- Holds a 52 mm gearmotor inside a robot's hull and sets the slack of its chain.
- Datum: the motor's axis; x horizontal, away from the driven axle, y up. The axle is at (−89.8, 28) mm.
- Gearhead: 26 mm pilot, 3 mm high; four M5 threads on a 40 mm circle, at 45 degrees to x.
- Three 14 mm posts with M6 threads end in one plane, at (38.2, −8), (36.2, 28) and (−39.8, 13). The plate lies against them, on the motor's side.
- The chain's pins pass 1.7 mm from that plane, at 23 mm from the motor's axis.
- At peak the chain pulls 684 N toward the axle, and the motor reacts with 16 N m.
- The motor must move 2.5 mm either way along the line to the axle, by hand.
- 48 a year.

Adjustment comes first: three 6.6 mm slots, 5 mm between end centres, all lie along the line to the axle, 17.3 degrees below x. Sliding the plate changes only the distance to the axle.

The pull acts along those slots, so friction must hold it. Each screw takes 684 / 3 = 228 N. The motor's reaction and the pull's offset from the posts' middle twist the plate with up to 25 N m, which adds up to 280 N. At a friction of 0.15 that asks for 3.4 kN of clamping, which an M6 gives.

Buttonheads on the gearhead's screws would stand 2.75 mm high, and the chain's pins pass at 1.7 mm. The four holes are therefore countersunk.

The plate is laser-cut from 4.76 mm 6061, thicker than the pilot is high. Its outline is a 60 mm disc with arms 24 mm wide to the posts. The 26.05 mm pilot hole is milled, since it centres the motor.

The model, in build123d:

```python
"""Motor plate. Slides on its spacers to set the chain's slack of 2; the chain needs no preload, and comes off at its connecting link. The origin is the motor's axis."""

import math
from build123d import *

PLATE = 4.76
CLEAR = {2: 2.4, 2.5: 2.9, 3: 3.4, 4: 4.5, 5: 5.5, 6: 6.6}
SINK_D = {3: 6.72, 4: 8.96, 5: 11.2}  # heads of ISO 10642
CHAIN_C = 94.03  # centre distance that 40 links give
MOTOR_DROP = 28  # each motor lies this far above or below its axle, and so passes its opposite number
CHAIN_ANGLE = -math.degrees(math.asin(MOTOR_DROP / CHAIN_C))
MOTOR_AT = (CHAIN_C * math.cos(math.radians(CHAIN_ANGLE)), -MOTOR_DROP)
MOTOR_PILOT = 26
MOTOR_PCD = 40
MOTOR_SEAT = MOTOR_PILOT + 0.05
SPACERS = [(128, -36), (126, 0), (50, -15)]  # from the axle; the last stands inside the chain's loop
TENSION_TRAVEL, MOTOR_PLATE_EAR, MOTOR_PLATE_R = 5, 12, 30


def circle_of(diameter, count, first=0):
    turns = [math.radians(first + 360 * k / count) for k in range(count)]
    return [(diameter / 2 * math.cos(t), diameter / 2 * math.sin(t)) for t in turns]


MOTOR_HOLES = circle_of(MOTOR_PCD, 4, 45)

ears = [(x - MOTOR_AT[0], y - MOTOR_AT[1]) for x, y in SPACERS]
with BuildPart() as plate:
    with BuildSketch() as outline:
        Circle(MOTOR_PLATE_R)
        for start, end in [((0, 0), ear) for ear in ears] + [ears[:2]]:
            SlotCenterPoint((Vector(start) + Vector(end)) / 2, end, 2 * MOTOR_PLATE_EAR)
        fillet([v for v in outline.vertices() if abs(math.hypot(v.X, v.Y) - MOTOR_PLATE_R) < 0.01 and v.Y != 0], 5)
        with Locations(*ears):
            SlotCenterToCenter(TENSION_TRAVEL, CLEAR[6], rotation=CHAIN_ANGLE, mode=Mode.SUBTRACT)
        Circle(MOTOR_SEAT / 2, mode=Mode.SUBTRACT)
    extrude(amount=PLATE)
    with Locations(*[(x, y, PLATE) for x, y in MOTOR_HOLES]):
        CounterSinkHole(CLEAR[5] / 2, SINK_D[5] / 2, counter_sink_angle=90)

result = plate.part
```
